- Backbone of a crop-spraying helicopter's spray gear: it runs across under the fuselage and carries a folding boom at each end.
- The fold pivots are 770 mm apart. Each hinge has a socket, bored to suit, whose floor lies 20 mm inboard of its pivot.
- Two upright aluminium plates, 3 mm thick, hold it. Their outer faces are 156 mm apart, and their holes are cut to suit.
- Spray hoses run along the outside.
- Hand load while folding: 50 N at a pivot, in any direction.
- Crop chemicals and wash water.
- 200 a year.

The load may come from any side, so a round tube fits best, and hoses that run outside leave it free of ports and threads. It is 6061, which welds to the plates and hinges, sawn square from stock tube.

Length follows from the sockets: 770 - 2 × 20 = 730 mm.

Both sockets are blind, so welding round them shuts a plain tube, and the heated air inside blows through the last of the weld. A 3 mm hole through the lower wall, midway between the plates, lets it out: clear of the softened metal, and where water can drain. The tube is turned so that this hole faces down before it is welded.

I take 16 mm outside with a 2 mm wall. The worst section is at a plate, 307 mm from the pivot: 50 N gives 15.4 N m over 275 mm³, or 56 MPa. That stays low on purpose, because welding softens 6061 at just this place. The 2 mm wall also makes it easier to weld to 3 mm plate without burning through. At the vent, halfway to the other plate, the same load gives half the stress, 28 MPa, and about three times that at the hole's edge, 84 MPa, in metal that welding hasn't softened.

The tube weighs about 170 g. One length from hinge to hinge keeps both booms in line; two stubs would have to be aligned in the plates.

The model, in CadQuery:

```python
"""Cross tube."""

import math
import cadquery as cq


def polar(radius, degrees):
    return radius * math.cos(math.radians(degrees)), radius * math.sin(math.radians(degrees))


SPRAY_Z = 250
SPRAY_D = 16
FOLD_X = 385
SPRAY_RISE = 11
DROP_X = 738
SPRAY_KNEE = 75
DROP_TOP = SPRAY_Z + (DROP_X - FOLD_X - SPRAY_KNEE) * math.tan(math.radians(SPRAY_RISE))
SPRAY_PATH = [(20, 0, 0), (SPRAY_KNEE, 0, 0), (DROP_X - FOLD_X - polar(14, SPRAY_RISE)[0], 0, DROP_TOP - SPRAY_Z - polar(14, SPRAY_RISE)[1])]

d = SPRAY_D
wall = 2
length = 2 * (FOLD_X - SPRAY_PATH[0][0])
vent = 3

tube = cq.Workplane("XY").circle(d / 2).circle(d / 2 - wall).extrude(length)

# through the lower wall only: -x faces down on the aircraft
vent_hole = cq.Workplane("YZ", origin=(-d, 0, length / 2)).circle(vent / 2).extrude(d)

result = tube.cut(vent_hole)
```
